This wall closes the back of a medical cart's cable spine, and forms floor and rear of the electronics housing above. Datum: x from the centre plane, y back from the front, z up from the ground, in mm.

- Welded to side plates at x ±168 and a floor tray at z 126. Spine back y 60, housing floor z 875, rear y 500, deck underside z 997.
- Arm socket, Ø31.9, upright at (−125, 477): located here, 0.43 kN sideways.
- Rear: connector Ø52 at x −25, z 932, M4 at ±26; deck M4 at x −75, 30, 135, z 981.
- Spine: air and looms pass between z 140 and 570. Tray M4 at x 0, ±120, z 354. Clamps M6 at x −25, −88, z 730, served from behind; cover M4 at x ±133, z 770, 835. Skin nuts reached at x ±152, z 200, 560. Shelf M5 at x ±155, z 662, 672; M4 at z 705.
- Cabinet cover: M4 from both sides, y 76, z 165, 350, 535.
- Controller hatch below the floor: M4 at x −70, 35, 140, y 205, 468. Pedestal screws keyed through at (±43, 130).
- 200 a year.

Spine back, floor and rear wall run into one another, so I fold them from one 2 mm DC01 sheet instead of welding three. Laser and brake need no tooling.

Two flanges turn back 32 mm along the spine and take the cabinet cover's side screws. M4 has under three threads in 2 mm, so threaded points get clinch nuts, 23 in all.

Air and looms pass two windows, 270 × 172 mm with R15 corners. The 63 mm band between them carries the tray's screws. A third opening, 250 × 95 mm, gives access to the clamps, and one of 240 × 243 mm in the floor lets the controller down.

The arm socket's hole is 32.2 mm, 0.15 mm clear all round, so this sheet locates the arm. At that size the hole comes within 2.9 mm of the rear bend, where 2 mm sheet wants about 5 mm, and the brake would pull it out of round if it were lasered to size. So I have it lasered at 26 mm, which leaves 6 mm, and bored to 32.2 mm after bending, from below, where the rear wall is out of the way. Its edge bears 430 / (2 × 31.9) = 7 MPa. The sheet is powder coated with the welded chassis, with this hole plugged: 0.08 mm of powder on its edge would leave only 0.07 mm of clearance. The model shows the hole as bored, so the flat pattern for the laser takes 26 mm here.

The part in FreeCAD (millimetres):

```python
"""Inner wall. Back of the spine, floor and rear wall of the upper housing in one."""

import FreeCAD as App
import Part
from FreeCAD import Vector

BASE_Z = 122
SKIN_T = 3
DECK_Z = 1000
SIDE_X, WALL_T, SPINE_Y, HOUSING_Z, HOUSING_Y = 170, 2, 60, 875, 500
INNER_X, TRAY_T = SIDE_X - WALL_T, 4
TRAY_Z, UNDER_DECK = BASE_Z + TRAY_T, DECK_Z - SKIN_T
STUDS = [(s * 152, z) for z in (200, 560) for s in (-1, 1)]
DECK_SCREW_Z, DECK_REAR_SCREWS = 981, (-75, 30, 135)
CLINCH_HOLE = {3: 4.2, 4: 5.4}
WAY_HALF, WAY_H, WAY_R, WAYS_Z = 135, 172, 15, (150, 385)  # windows in the spine for air and looms
SERVICE_WAY = (125, 755, 850, 12)
SPINE_COVER_SCREWS = [(s * 133, z) for s in (-1, 1) for z in (770, 835)]
HATCH_X = 35
HATCH_WAY = (120, 215, 458, 10)
HATCH_SCREWS = [(HATCH_X + x, y) for y in (205, 468) for x in (-105, 0, 105)]
COVER_SCREW_Y, COVER_SCREWS = 76, (165, 350, 535)
SHELF_Z = 677
SHELF_ARM_X = 155
ROD_Z = 705
SHELF_SCREWS = [(s * SHELF_ARM_X, z) for s in (-1, 1) for z in (SHELF_Z - 15, SHELF_Z - 5)]
PEDESTAL_SCREWS = [(s * 43, y) for y in (130, 405) for s in (-1, 1)]
ARM_X = -125
ARM_Y = 477
UPPER_SCREW_Z, UPPER_SCREWS = 354, (-120, 0, 120)
HV_X = -25
TUBES_X = -88
PLUG_Z = 932
HV_D = 52
CLAMP_Z = 730
HV_HOLES = [(x, y) for x in (-26, 26) for y in (-26, 26)]
PY = (0, 1, 0)
PZ = (0, 0, 1)
NZ = (0, 0, -1)


def block(x0, x1, y0, y1, z0, z1):
    return Part.makeBox(abs(x1 - x0), abs(y1 - y0), abs(z1 - z0), Vector(min(x0, x1), min(y0, y1), min(z0, z1)))


def holes(points, way, d, depth):
    return [Part.makeCylinder(d / 2, depth, Vector(*p), Vector(*way)) for p in points]


def outline(points, radii):
    """A polygon with right-angled corners; radii gives each corner's radius."""
    points = [Vector(*p) for p in points]
    corners = []
    for i, (p, r) in enumerate(zip(points, radii)):
        a = (points[i - 1] - p).normalize()
        b = (points[(i + 1) % len(points)] - p).normalize()
        corners.append((p + a * r, p + (a + b) * (r * (1 - 0.5 ** 0.5)), p + b * r))
    edges = []
    for i, (start, middle, end) in enumerate(corners):
        edges.append(Part.LineSegment(corners[i - 1][2], start).toShape())
        if radii[i]:
            edges.append(Part.Arc(start, middle, end).toShape())
    return Part.Face(Part.Wire(edges))


def spine_window(half, z0, z1, r):
    points = [(-half, web, z0), (half, web, z0), (half, web, z1), (-half, web, z1)]
    return outline(points, [r] * 4).extrude(Vector(0, WALL_T, 0))


def hatch_window(half, y0, y1, r):
    x0, x1 = HATCH_X - half, HATCH_X + half
    points = [(x0, y0, HOUSING_Z), (x1, y0, HOUSING_Z), (x1, y1, HOUSING_Z), (x0, y1, HOUSING_Z)]
    return outline(points, [r] * 4).extrude(Vector(0, 0, WALL_T))


web, rear, flange_from, flange_to = SPINE_Y - WALL_T, HOUSING_Y - WALL_T, TRAY_Z + 6, 590
bend_in, bend_out = WALL_T, 2 * WALL_T

# spine, floor and rear wall
section = [(SPINE_Y, TRAY_Z), (SPINE_Y, HOUSING_Z), (HOUSING_Y, HOUSING_Z), (HOUSING_Y, UNDER_DECK),
           (rear, UNDER_DECK), (rear, HOUSING_Z + WALL_T), (web, HOUSING_Z + WALL_T), (web, TRAY_Z)]
sheet = outline([(-INNER_X, y, z) for y, z in section],
                [0, bend_in, bend_out, 0, 0, bend_in, bend_out, 0]).extrude(Vector(2 * INNER_X, 0, 0))
sheet = sheet.cut([block(s * (INNER_X - 2 * WALL_T), s * INNER_X, web, SPINE_Y, TRAY_Z, flange_to + 3) for s in (-1, 1)])

# side flanges
section = [(-INNER_X, 90), (-INNER_X, web), (INNER_X, web), (INNER_X, 90),
           (INNER_X - WALL_T, 90), (INNER_X - WALL_T, SPINE_Y), (WALL_T - INNER_X, SPINE_Y), (WALL_T - INNER_X, 90)]
flanges = outline([(x, y, flange_from) for x, y in section],
                  [0, bend_out, bend_out, 0, 0, bend_in, bend_in, 0]).extrude(Vector(0, 0, flange_to - flange_from))
sheet = sheet.fuse(flanges).removeSplitter()

# clinch holes
cuts = []
for s in (-1, 1):
    cuts += holes([(s * (INNER_X - WALL_T), COVER_SCREW_Y, z) for z in COVER_SCREWS], (s, 0, 0), CLINCH_HOLE[4], WALL_T)
cuts += holes([(x, web, UPPER_SCREW_Z) for x in UPPER_SCREWS], PY, CLINCH_HOLE[4], WALL_T)
cuts += holes([(x, web, z) for x, z in SPINE_COVER_SCREWS], PY, CLINCH_HOLE[4], WALL_T)
cuts += holes([(HV_X + x, rear, PLUG_Z + z) for x, z in HV_HOLES], PY, CLINCH_HOLE[4], WALL_T)
cuts += holes([(x, y, HOUSING_Z + WALL_T) for x, y in HATCH_SCREWS], NZ, CLINCH_HOLE[4], WALL_T)

# windows and other holes
cuts += [spine_window(WAY_HALF, z, z + WAY_H, WAY_R) for z in WAYS_Z]
cuts.append(spine_window(*SERVICE_WAY))
cuts += holes([(x, web, CLAMP_Z) for x in (HV_X, TUBES_X)], PY, 6.6, WALL_T)
cuts.append(hatch_window(*HATCH_WAY))
cuts += holes([(x, web, z) for x, z in STUDS], PY, 15, WALL_T)
cuts += holes([(x, web, z) for x, z in SHELF_SCREWS], PY, 5.5, WALL_T)
cuts += holes([(s * SHELF_ARM_X, web, ROD_Z) for s in (-1, 1)], PY, 4.5, WALL_T)
cuts += holes([(ARM_X, ARM_Y, HOUSING_Z)], PZ, 32.2, WALL_T)  # lasered at 26, bored after bending, plugged for the powder coat
cuts += holes([(x, y, HOUSING_Z) for x, y in PEDESTAL_SCREWS[:2]], PZ, 8, WALL_T)  # for the key
cuts += holes([(x, rear, DECK_SCREW_Z) for x in DECK_REAR_SCREWS], PY, 4.5, WALL_T)
cuts += holes([(HV_X, rear, PLUG_Z)], PY, HV_D + 0.5, WALL_T)

result = sheet.cut(cuts)
Part.show(result)
```
